This frame carries the filter of a pool cleaner, a polyester mesh 0.3 mm thick with 0.25 mm openings, over the debris bin; 30,000 are needed a year. Measured from the motor box's centre and the level top of the bin's wall, the 1.2 mm wall runs on each side through (130, 92), (104, 108), (55, 115), (-22, 117), (-22, 92.5), (-150, 92.5), (-165, 66) and (-171, 30), with 10 mm corners, and thickens downward by 0.6° a side. This box, 136 × 126 mm with 14 mm corners and tapering 1° downward, passes through an opening of 136.8 × 126.8 mm, whose 2 mm wall is as high as the bin's; the underside of the box's flange is 29.5 mm up, and pool water rises round the box. The cover's ribs and posts press on the frame's rim 2 mm above the wall. Suction lifts the filter with up to 0.02 bar, no gap may pass what the mesh stops, and the user removes it by hand in chlorinated water.

The frame is a lid, a seal and a mesh holder in one, so I mould it in PP straight onto the cut mesh. PP resists chlorine, and polyester survives its melt.

A groove in the rim drops over the bin's wall with 0.2 mm of play each side, less than a mesh opening. The outer skirt reaches 8 mm down the wall and the inner lip 4 mm; both flare at the mouth to find the wall.

Unfiltered water could rise round the box, so a collar 27.5 mm high stands on the frame and meets the flange. It clears the tapered box by 0.6 to 0.8 mm.

At 0.02 bar a clogged mesh of about 38,500 mm² lifts with 77 N. Twelve spokes, 6 mm wide with 1.4 mm ribs below, carry that to the rim.

Shrinkage over 300 mm decides the fit: an error of 0.1% is 0.3 mm, so the mould must be proved on first samples.

The part in FreeCAD (millimetres):

```python
"""Filter frame."""

import FreeCAD as App
import Part
from FreeCAD import Vector
from math import radians, sin, tan

THIN = 2
DRAFT, RIB_DRAFT = 1, 0.6
SHAFT_TOP = 51
BIN, BIN_R, BIN_T, BIN_TOP = [(130, 92), (104, 108), (55, 115), (-22, 117), (-22, 92.5), (-150, 92.5), (-165, 66), (-171, 30)], 10, 1.2, SHAFT_TOP
FILTER_TOP, FILTER_SKIRT, FILTER_LIP, FILTER_PLAY, MESH_T = BIN_TOP + THIN, 10, 6, 0.2, 0.3
FILTER_SPOKES = (0, 35, 63, 90, 117, 145)
BOX_X = 68
BOX_Y = 63
BOX_R = 14
LID_Z = 85
FLANGE_T = 4.5


def lean(height, angle):
    return height * tan(radians(angle))


def rounded(points, r, z, grow):
    """A level outline through counterclockwise points, with corners of radius r, grown all round."""
    points = [Vector(x, y, z) for x, y in points]
    arcs = []
    for before, corner, after in zip(points[-1:] + points[:-1], points, points[1:] + points[:1]):
        u = (before - corner).normalize()
        v = (after - corner).normalize()
        half = u.getAngle(v) / 2
        reach = r / tan(half)
        centre = corner + (u + v).normalize() * (r / sin(half))
        radius = r + grow if u.cross(v).z < 0 else r - grow  # inward corners shrink as the outline grows
        arcs.append([centre + (p - centre).normalize() * radius
                     for p in (corner + u * reach, corner, corner + v * reach)])
    edges = []
    for arc, following in zip(arcs, arcs[1:] + arcs[:1]):
        edges.append(Part.Arc(*arc).toShape())
        edges.append(Part.LineSegment(arc[2], following[0]).toShape())
    return Part.Wire(edges)


def between(*wires):
    """A ruled loft through wires."""
    return Part.makeLoft(list(wires), True, True)


def bin_plan(z, grow):
    """The middle of the dirt bin's wall from above, grown."""
    return rounded(BIN + [(x, -y) for x, y in BIN[::-1]], BIN_R, z, grow)


def box_plan(z, grow):
    """The motor box's plan at its rim, grown."""
    corners = [(BOX_X, BOX_Y), (-BOX_X, BOX_Y), (-BOX_X, -BOX_Y), (BOX_X, -BOX_Y)]
    return rounded(corners, BOX_R, z, grow)


def round_bin(grow, z, draft=0):
    """The bin's plan, grown at z[0]; it narrows toward z[1] by its draft, or widens if that is negative."""
    return between(bin_plan(z[0], grow), bin_plan(z[1], grow - lean(abs(z[1] - z[0]), draft)))


def round_box(grow, z, draft=0):
    """The motor box's plan at its rim, grown, with draft as for the bin."""
    return between(box_plan(z[0], grow), box_plan(z[1], grow - lean(abs(z[1] - z[0]), draft)))


def spokes(width, z):
    """Bars across the middle, one for each spoke angle."""
    bar = Part.makeBox(440, width, z[1] - z[0], Vector(-220, -width / 2, z[0]))
    return [bar.rotated(Vector(0, 0, 0), Vector(0, 0, 1), angle) for angle in FILTER_SPOKES]


def make_filter_mesh():
    mesh = Part.Face(bin_plan(-MESH_T, -2.5)).extrude(Vector(0, 0, MESH_T))
    return mesh.cut(round_box(5, (-1, 1)))


def make_filter_frame():  # z = 0 is its top face
    groove = BIN_T / 2 + FILTER_PLAY
    collar = LID_Z - FLANGE_T - FILTER_TOP

    field = round_bin(-groove - 1.7, (-THIN, -FILTER_SKIRT), -DRAFT)
    for spoke in spokes(1.4, (-THIN - 2.8, 0)):
        field = field.cut(spoke)
    field = field.cut(round_box(4.6, (-THIN - 2.9, 0)))

    # the rim's groove goes over the bin's wall, with less play than the mesh's openings
    room = between(bin_plan(-THIN, groove), bin_plan(1.5 - FILTER_SKIRT, groove + 0.08), bin_plan(-FILTER_SKIRT, groove + 0.8))
    room = room.cut(between(bin_plan(-THIN, -groove), bin_plan(1.2 - FILTER_LIP, -groove - 0.05), bin_plan(-FILTER_LIP, -groove - 0.6)))

    windows = round_bin(-7, (-THIN - 1, 1))
    windows = windows.cut(round_box(10, (-FILTER_SKIRT, 2)))
    for spoke in spokes(6, (-FILTER_SKIRT, 2)):
        windows = windows.cut(spoke)

    frame = round_bin(groove + 2, (-FILTER_SKIRT, 0), DRAFT)
    for hollow in (room, field, windows, make_filter_mesh()):
        frame = frame.cut(hollow)
    frame = frame.fuse(round_box(2.4, (0, collar), RIB_DRAFT)).removeSplitter()  # the collar shuts the gap round the box, whose flange presses on it
    frame = frame.cut(round_box(2.8, (-FILTER_SKIRT, -THIN)))  # it sits on the wall round the box
    frame = frame.cut(round_box(0.2, (-THIN, collar), -RIB_DRAFT))
    return frame.removeSplitter()


result = make_filter_frame()
Part.show(result)
```
